Inside a sealed underwater grab, a stainless screw, M8 x 1.25, turns and has to push a rod 8.8 mm out and pull it back. The nut between them is yours.

Measure from the screw's shoulder, forward. The screw's thread runs from 2 to 26. The rod has the same M8 thread on its rear end, 11 mm long, and butts against the nut's front face, which is at 40 with the rod drawn in. The chamber is 30 mm across and starts at 3. A fixed 4 mm pin runs along it, 10 mm off the axis, to keep the nut from turning.

Force on the rod is 1,100 N, 1,450 N at the current limit. The screw's torque reaches 1.2 N m there. To break a stuck grab free, the limit is raised for 0.2 s, to 2,400 N and 2 N m. It is greased once and moves at 4 mm/s, a few thousand times between services. We build twelve grabs a year.

Stainless on stainless would seize, so the nut is phosphor bronze, turned as a plain cylinder 28 mm across and 34 long. That leaves 1 mm all round in the chamber.

One M8 thread runs right through. The screw works in the rear part and the rod is screwed into the front, so one tap makes both and they line up. The length is set by the far end of the stroke, where only 26 - 14.8 = 11 mm of screw is still engaged. That is 9 turns of about 15 mm² each: 1,450 / 137 = 10.6 MPa on the flanks, fair for greased bronze. Breaking free makes it 2,400 / 137 = 17.5 MPa, which the bronze bears for 0.2 s with the screw almost at rest.

A 4.4 mm hole, 10 mm off the axis, slides on the pin. It holds 1.2 / 0.010 = 120 N, or 2 / 0.010 = 200 N while the grab is broken free, and its 0.2 mm of play all round keeps the pin from fighting the screw for the centre. The rims are chamfered by 0.8 mm.

The model, in CadQuery:

```python
"""Lead nut, with the rod drawn in. z points forward, and the screw's shoulder lies at z = 240."""

import cadquery as cq

NUT = (246, 280)
NUT_R = 14
GUIDE_R = 10
NUT_THREAD = 8
NUT_GUIDE = 4.4
EDGE = 0.8

nut = (
    cq.Workplane("XY", origin=(0, 0, NUT[0]))
    .circle(NUT_R)
    .extrude(NUT[1] - NUT[0])
    .edges("%CIRCLE")
    .chamfer(EDGE)
    .faces(">Z")
    .workplane()
    .hole(NUT_THREAD)
    .pushPoints([(0, GUIDE_R)])
    .hole(NUT_GUIDE)
)

result = nut
```
